Coil springs push a wheel arm down from the underside of a chassis plate. Each spring needs a guide inside it, and the guides must also stop the arm on a hard bump.

- Plate: 8 mm thick, with an M8 tapped hole on the spring's axis and free space above.
- Spring: 22 mm inside, 54 mm long with the arm level.
- Arm: pivots 47 mm below the plate's underside, and has two springs, with their axes 242 and 274 mm from the pivot. With the arm level, the spring's seat is 7 mm below the pivot's height.
- The arm must stop at 3 degrees of rise, with up to 900 N.
- It must not shake loose, and must be replaceable with hand tools.
- 320 a year.

The stop's height comes from the arm's geometry. At 3 degrees, the seat under the post's far edge is at 283.5 x tan 3° - 7 / cos 3° = 7.8 mm above the pivot's height. That is 39.2 mm below the plate, so the post is 39.2 mm long. This is the post 274 mm from the pivot, which takes the whole bump; the one at 242 mm is made alike and stays 1.6 mm clear.

It is 20 mm in diameter, which leaves the spring 1 mm all round. The end of an 11SMnPb30 bar turns into the whole part: body, shoulder and M8 stud. The shoulder bears on the plate with about 233 mm², so a bump presses on it at 3.9 MPa on average. But the arm meets the post's far edge, 9.5 mm off its axis, and also tips it with 8.6 N m. To keep the other side of the shoulder closed, the stud must be tightened to at least 2.2 kN, or 68 MPa in its relief. With that preload, a bump raises the pressure at the shoulder's edge to about 26 MPa, which is still little for steel.

The stud is 20 mm long. It screws through the plate and leaves 12 mm for a lock nut on top. A 2 mm relief under the thread lets the shoulder seat fully. A 5 mm cross hole takes a rod to turn or hold the post. Zinc plating keeps rust off.

The part in FreeCAD (millimetres):

```python
"""Spring post. Guides a spring; its end is the bump stop."""

from math import cos, radians, tan

import FreeCAD as App
import Part
from FreeCAD import Vector

PLATE = 8
FRAME_LOW = 122
WHEEL_D = 150
AXLE_Z = WHEEL_D / 2
PIVOT_Y = -150
SWING = 3
SPRING_SEAT = 68
SPRING_YS = (92, 124)
POST_D = 20
TAIL_LEVER = SPRING_YS[1] - PIVOT_Y
BUMP_Z = round(AXLE_Z + (TAIL_LEVER + POST_D / 2 - 0.5) * tan(radians(SWING)) - (AXLE_Z - SPRING_SEAT) / cos(radians(SWING)), 1)
POST_STUD = PLATE + 12


def stepped(zs, ds, edge=0.5):
    """(radius, z) along a turned outside whose diameters ds lie between the zs, each outer corner chamfered."""
    points = []
    for k, (d, low, high) in enumerate(zip(ds, zs, zs[1:])):
        points += [(d / 2 - edge, low), (d / 2, low + edge)] if k == 0 or ds[k - 1] < d - edge else [(d / 2, low)]
        points += [(d / 2, high - edge), (d / 2 - edge, high)] if k == len(ds) - 1 or ds[k + 1] < d - edge else [(d / 2, high)]
    return points


def half_section(outside):
    """What is revolved about z: the outside and the axis, with z rising."""
    points = [*outside, (0, outside[-1][1]), (0, outside[0][1]), outside[0]]
    return Part.Face(Part.makePolygon([Vector(r, 0, z) for r, z in points]))


SPRING_POST_OUTSIDE = stepped((BUMP_Z - FRAME_LOW, 0, POST_STUD), (POST_D, 8))
POST_RELIEF, TOMMY_HOLE = (6.4, 0, 2), (5, -12)

d, low, high = POST_RELIEF
post = half_section(SPRING_POST_OUTSIDE).revolve(Vector(0, 0, 0), Vector(0, 0, 1), 360)
relief = Part.makeCylinder(d, high - low, Vector(0, 0, low)).cut(
    Part.makeCylinder(d / 2, high - low, Vector(0, 0, low)))
post = post.cut(relief)
post = post.cut(Part.makeCylinder(TOMMY_HOLE[0] / 2, 2 * POST_D, Vector(-POST_D, 0, TOMMY_HOLE[1]), Vector(1, 0, 0)))

result = post.removeSplitter()
Part.show(result)
```
